This part carries a 25 kg robot arm on a table. Heights count from the table, angles from the rear. Below are four M8 threads on a 150 mm circle at 45°, 135°, 225° and 315°, and two 6 mm pins on that circle at ±75°. Above, at 50 mm, sits the first joint: a 110.9 mm spigot, 5 mm long, twelve M4 screws on a 100 mm circle from 15° in 30° steps, and a radial M3 screw at 0°, 3.4 mm below the rim. A connector faces the rear, centred 21 mm up. It has a 21.6 mm body, a 33 mm square flange, four M3 screws on a 26 mm square, and stands 17 mm proud of its seat. Its wires rise through the middle. Everything stays within 100 mm of the axis. The joint tilts or twists the part with up to 207 N·m. The need is 2,000 a year, and dies pay only above 5,000.

At 2,000 a year a die doesn't pay, so the base is sand-cast in A356 with 1.5° of draft, then turned and milled where it mates.

The foot is 172 mm across and 22 mm thick. Tilting at 207 N·m pulls up to 4 × 207 / (4 × 0.15) = 1,380 N on an M8 bolt, which is light work for it. Shallow counterbores give the bolt heads a flat seat.

The neck is about 120 mm across over a bore of 83 to 86 mm. This leaves solid metal round the M4 threads, which start in a 111 mm recess, 5 mm deep, and are 7.3 mm long.

A connector on the foot's rim would reach 86 + 17 = 103 mm, outside the limit. Its seat is therefore milled into the foot, 74 mm from the axis, and the connector ends at 91 mm. A cast boss behind the seat holds its two upper threads and rises into the neck.

The part in FreeCAD (millimetres):

```python
"""Base."""

import FreeCAD as App
import Part
from FreeCAD import Vector
from math import cos, radians, sin, tan

SHOULDER_HEIGHT = 122
EDGE = 0.4  # lead-in chamfer on turned edges
DRAFT = 1.5
PITCH = {2: 0.4, 2.5: 0.45, 3: 0.5, 4: 0.7, 6: 1, 8: 1.25}
CLEAR = {2: 2.4, 2.5: 2.9, 3: 3.4, 4: 4.5, 6: 6.6, 8: 9}
COUPLING = 11  # from a housing's shoulder to the rim of the next port
RECESS = 5  # depth of a port's centring recess, and thickness of the keyhole plate in it
PORT_RIM = 2.5
PORT_THREAD = 7.3
LOCATOR = 3.4  # from a port's rim to its radial M3 locating screw

# The large joint
PORT_D, NOSE = 116, 61
SCREW, COUPLING_CIRCLE = 4, 100
SPIGOT_D = PORT_D - 2 * PORT_RIM
Z_MATE = -NOSE - COUPLING

BASE_D, BASE_FLANGE = 172, 22
BASE_LEDGE = 2  # the neck stands out so far past the 116 mm end of the joint above
BASE_EDGE = 0.5
BASE_BORE = 86
BASE_HEIGHT = SHOULDER_HEIGHT + Z_MATE
BASE_CIRCLE, BASE_PINS = 150, (75, 285)
BOSS_FACE, BOSS_WIDTH, BOSS_HEIGHT = 74, 40, 39.5  # at the socket's seat
BOSS_FLARE, BOSS_SLOPE, BOSS_LEAN = 10, 10, 5  # it widens and rises toward the neck, and its sides lean in
BOSS_ROUND, BOSS_BLEND = 2.5, 2
SOCKET_Z = 21
SOCKET_HOLE = 22
SOCKET_PITCH = 26


def polar(radius, angle):
    return (radius * cos(radians(angle)), radius * sin(radians(angle)))


def evenly(count, first=0):
    return [first + 360 * k / count for k in range(count)]


def circle(diameter, angles):
    return [polar(diameter / 2, angle) for angle in angles]


def level(z):
    """The plane at height z, looking up."""
    return App.Placement(Vector(0, 0, z), App.Rotation())


def flank(x, z):
    """The plane at x that looks outward along X."""
    return App.Placement(Vector(x, 0, z), App.Rotation(Vector(0, 1, 0), 90))


def turned(corners):
    """Revolves (radius, z) corners about Z."""
    points = [Vector(radius, 0, z) for radius, z in corners]
    face = Part.Face(Part.makePolygon(points + points[:1]))
    return face.revolve(Vector(0, 0, 0), Vector(0, 0, 1), 360)


def holes(face, spots, d, depth, tapped=False, head=(0, 0)):
    """Like holes in one face. tapped: a blind thread d with its tap drill; head: a counterbore (diameter, depth)."""
    tools = []
    for x, y in spots:
        tools.append(Part.makeCylinder(d / 2, depth, Vector(x, y, -depth)))
        if tapped:
            drilled = depth + 1.6 * PITCH[d]
            tools.append(Part.makeCylinder((d - PITCH[d]) / 2, drilled, Vector(x, y, -drilled)))
        if head[1]:
            tools.append(Part.makeCylinder(head[0] / 2, head[1], Vector(x, y, -head[1])))
    for tool in tools:
        tool.Placement = face
    return tools


def socket_boss():
    """As cast, with stock on the socket's seat."""
    back, front = BASE_BORE / 2 + 2, BOSS_FACE + 4
    foot = BASE_FLANGE - 4

    def outline(z):
        inset = (z - foot) * tan(radians(BOSS_LEAN))

        def half_width(x):
            return BOSS_WIDTH / 2 + (BOSS_FACE - x) * tan(radians(BOSS_FLARE)) - inset / cos(radians(BOSS_FLARE))

        x1, x2 = back + inset, front - inset
        return [Vector(x1, -half_width(x1), z), Vector(x2, -half_width(x2), z),
                Vector(x2, half_width(x2), z), Vector(x1, half_width(x1), z)]

    low, high = outline(foot), outline(BASE_HEIGHT)
    sides = [[low[i - 1], low[i], high[i], high[i - 1]] for i in range(4)]
    faces = [Part.Face(Part.makePolygon(points + points[:1])) for points in [low, high] + sides]
    boss = Part.makeSolid(Part.makeShell(faces))

    above = Part.makeBox(100, 100, 50, Vector(-50, -50, 0))
    above.Placement = App.Placement(Vector(BOSS_FACE, 0, BOSS_HEIGHT), App.Rotation(Vector(0, 1, 0), BOSS_SLOPE))
    boss = boss.cut(above)
    roof = max(boss.Faces, key=lambda face: face.CenterOfMass.z)
    return boss.makeFillet(BOSS_ROUND, roof.Edges)


def base_casting():
    """Flange, neck and the socket's boss, drafted from the foot."""
    lean, neck = tan(radians(DRAFT)), PORT_D / 2 + BASE_LEDGE
    body = turned([
        (BASE_BORE / 2 - BASE_HEIGHT * lean, 0),
        (BASE_D / 2, 0),
        (BASE_D / 2 - BASE_FLANGE * lean, BASE_FLANGE),
        (neck + (BASE_HEIGHT - LOCATOR - 3 - BASE_FLANGE) * lean, BASE_FLANGE),
        (neck - (LOCATOR + 3) * lean, BASE_HEIGHT),
        (BASE_BORE / 2, BASE_HEIGHT),
    ])
    body = body.makeFillet(3, [e for e in body.Edges if abs(e.CenterOfMass.z - BASE_FLANGE) < 0.01])
    boss = socket_boss()
    casting = body.fuse(boss)

    # The boss is blended in where its skin meets that of the body
    def is_joint(edge):
        middle = Part.Vertex(edge.valueAt((edge.FirstParameter + edge.LastParameter) / 2))
        return all(skin.distToShape(middle)[0] < 0.01 for skin in (boss.Shells[0], body.Shells[0]))

    return casting.makeFillet(BOSS_BLEND, [e for e in casting.Edges if is_joint(e)])


def port_recess():
    radius = SPIGOT_D / 2
    recess = turned([(0, -RECESS), (radius, -RECESS), (radius, -EDGE), (radius + EDGE, 0), (0, 0)])
    return recess.translated(Vector(0, 0, BASE_HEIGHT))


def base_chamfers():
    """On the foot's rim, its bore and the neck's rim, each from its turned face out past the cast wall."""
    lean = tan(radians(DRAFT))
    bore, neck = BASE_BORE / 2 - BASE_HEIGHT * lean, PORT_D / 2 + BASE_LEDGE - (LOCATOR + 3) * lean
    return [[(radius - out * BASE_EDGE, z), (radius + out * BASE_EDGE, z + up * 2 * BASE_EDGE)]
            for radius, z, out, up in ((BASE_D / 2, 0, 1, 1), (bore, 0, -1, 1), (neck, BASE_HEIGHT, 1, -1))]


base = base_casting()
for start, end in base_chamfers():
    base = base.cut(turned([start, end, (end[0], start[1])]))

# the socket's seat is milled into the flange
seat_width = BOSS_WIDTH + 2
base = base.cut(Part.makeBox(BASE_D / 2, seat_width, BASE_HEIGHT, Vector(BOSS_FACE, -seat_width / 2, 0)))
base = base.cut(port_recess())

socket_face = flank(BOSS_FACE, SOCKET_Z)
socket_spots = [(x * SOCKET_PITCH / 2, y * SOCKET_PITCH / 2) for x in (-1, 1) for y in (-1, 1)]

# bolt holes
base = base.cut(holes(level(BASE_FLANGE), circle(BASE_CIRCLE, evenly(4, 45)), CLEAR[8], BASE_FLANGE, head=(14, 1.5)))
# pin holes
base = base.cut(holes(level(BASE_FLANGE), circle(BASE_CIRCLE, BASE_PINS), 6, BASE_FLANGE, head=(9, 10)))
# socket hole
base = base.cut(holes(socket_face, [(0, 0)], SOCKET_HOLE, BOSS_FACE - BASE_BORE / 2 + 3))
# socket threads
base = base.cut(holes(socket_face, socket_spots, 3, 7, tapped=True))
# coupling threads
base = base.cut(holes(level(BASE_HEIGHT - RECESS), circle(COUPLING_CIRCLE, evenly(12, 15)), SCREW, PORT_THREAD, tapped=True))
# locating thread, right through the port's rim
base = base.cut(holes(flank(PORT_D / 2 + BASE_LEDGE, BASE_HEIGHT - LOCATOR), [(0, 0)], 3, PORT_RIM + BASE_LEDGE + 0.2))

result = base
Part.show(result)
```
